The metal floor plate of a small drone ends in a bare nose. Cover it, and give the craft a front foot to stand on.

Datum: centre of the four rotors at floor level; x aft, z up.
- The plate lies from z = 3 to 5.66. Its nose runs from (-93, 0) to (-84.6, ±20.4), then straight aft to x = -74.
- Other plates lie on top of it, so nothing may rise above z = 5.66.
- Two M3 button heads, 5.7 mm across and 1.65 mm high, sit under the plate at (-81.7, ±15). They hold structural posts and must stay tight.
- The plate has M2.5 threads at (-79.5, ±5) for this piece.
- A window in the plate starts at x = -76.
- Landing load: up to 30 N on the foot. Indoor and outdoor use.
- 500 a year, replaced when worn.

A wearing part in small numbers is a print. PETG is tough, and stiff enough to stay clamped under small screws, where a rubbery filament would slowly squeeze out.

It is a shoe. A 3 mm sole fills the height from floor to plate, and a wall about 2.1 mm thick wraps the nose with 0.3 mm of play. The top is level with the plate, at 5.66 mm. The shoe ends at x = -75.

The post screws mustn't clamp plastic, or they would loosen as it creeps. The sole therefore has 6.6 mm holes round their heads, which bear on metal. The shoe has its own two M2.5 screws, with heads sunk 1.6 mm so that they don't touch the floor; 1.4 mm of sole remains under each. It is printed solid on its sole, so the material under the heads is dense. The top edge is rounded 1 mm and the bottom chamfered 0.8 mm.

The model, in FreeCAD:

```python
"""Bumper. A shoe over the belly plate's nose, on two screws of its own; the nose posts' screws bear on the plate."""

import math
import FreeCAD as App
import Part
from FreeCAD import Vector

PLATE_T = 2.66
BELLY_Z = 3
DUCT_PLATE_Z = BELLY_Z + PLATE_T
NOSE_POST = (-81.7, 15)
BUMPER_SCREW = (-79.5, 5)
M25_PRINTED = 2.9
PRINT_PLAY = 0.3
NOSE_X, NOSE_CORNER = -93, (-84.6, 20.4)
BUMPER_WALL, BUMPER_END_X = 2.4, -75
BUMPER_CLEAR_D, BUMPER_SINK = 6.6, (5.3, 1.6)  # the sole clears the nose screws' heads, and sinks its own


def both(x, y):
    """A place and its twin on the other side."""
    return [(x, y), (x, -y)]


def symmetric(half, end_radius=1):
    """A face from its right half; an end on the centre line is rounded where it makes a corner."""
    def end(p, neighbour):
        return [] if p[0] == neighbour[0] else [(p[0], 0, end_radius)]
    right = half[1:-1]
    corners = end(half[0], right[0]) + right + end(half[-1], right[-1]) + [(x, -y, r) for x, y, r in reversed(right)]
    corners.reverse()
    points = [Vector(x, y, 0) for x, y, r in corners]
    starts, ends, arcs = [], [], []
    for i, (x, y, r) in enumerate(corners):
        p = points[i]
        if not r:
            starts.append(p)
            ends.append(p)
            arcs.append(None)
            continue
        u = (points[i - 1] - p).normalize()
        v = (points[(i + 1) % len(points)] - p).normalize()
        half_angle = u.getAngle(v) / 2
        reach = r / math.tan(half_angle)
        middle = p + (u + v).normalize() * (r / math.sin(half_angle) - r)
        starts.append(p + u * reach)
        ends.append(p + v * reach)
        arcs.append(Part.Arc(starts[-1], middle, ends[-1]).toShape())
    edges = []
    for i, arc in enumerate(arcs):
        if arc:
            edges.append(arc)
        edges.append(Part.LineSegment(ends[i], starts[(i + 1) % len(starts)]).toShape())
    return Part.Face(Part.Wire(edges))


def plan(grow):
    lean = math.atan2(NOSE_CORNER[0] - NOSE_X, NOSE_CORNER[1])
    y = NOSE_CORNER[1] + grow
    tip = NOSE_X - grow / math.cos(lean)
    return [(tip, 0, 0), (tip + y * math.tan(lean), y, 1.5 + grow), (BUMPER_END_X + 5, y, 0), (BUMPER_END_X + 5, 0, 0)]


bumper = symmetric(plan(BUMPER_WALL), 5).extrude(Vector(0, 0, DUCT_PLATE_Z))
bumper = bumper.makeFillet(1, [e for e in bumper.Edges if e.CenterOfMass.z > DUCT_PLATE_Z - 0.01])
bumper = bumper.makeChamfer(0.8, [e for e in bumper.Edges if e.CenterOfMass.z < 0.01])
bumper = bumper.cut(Part.makeBox(10, 60, 10, Vector(BUMPER_END_X, -30, -1)))

pocket = symmetric(plan(PRINT_PLAY), 3).translated(Vector(0, 0, BELLY_Z))
bumper = bumper.cut(pocket.extrude(Vector(0, 0, PLATE_T)))

for x, y in both(*NOSE_POST):
    bumper = bumper.cut(Part.makeCylinder(BUMPER_CLEAR_D / 2, BELLY_Z + 2, Vector(x, y, -1)))
for x, y in both(*BUMPER_SCREW):
    bumper = bumper.cut(Part.makeCylinder(M25_PRINTED / 2, BELLY_Z + 2, Vector(x, y, -1)))
    bumper = bumper.cut(Part.makeCylinder(BUMPER_SINK[0] / 2, BUMPER_SINK[1] + 1, Vector(x, y, -1)))

result = bumper
Part.show(result)
```
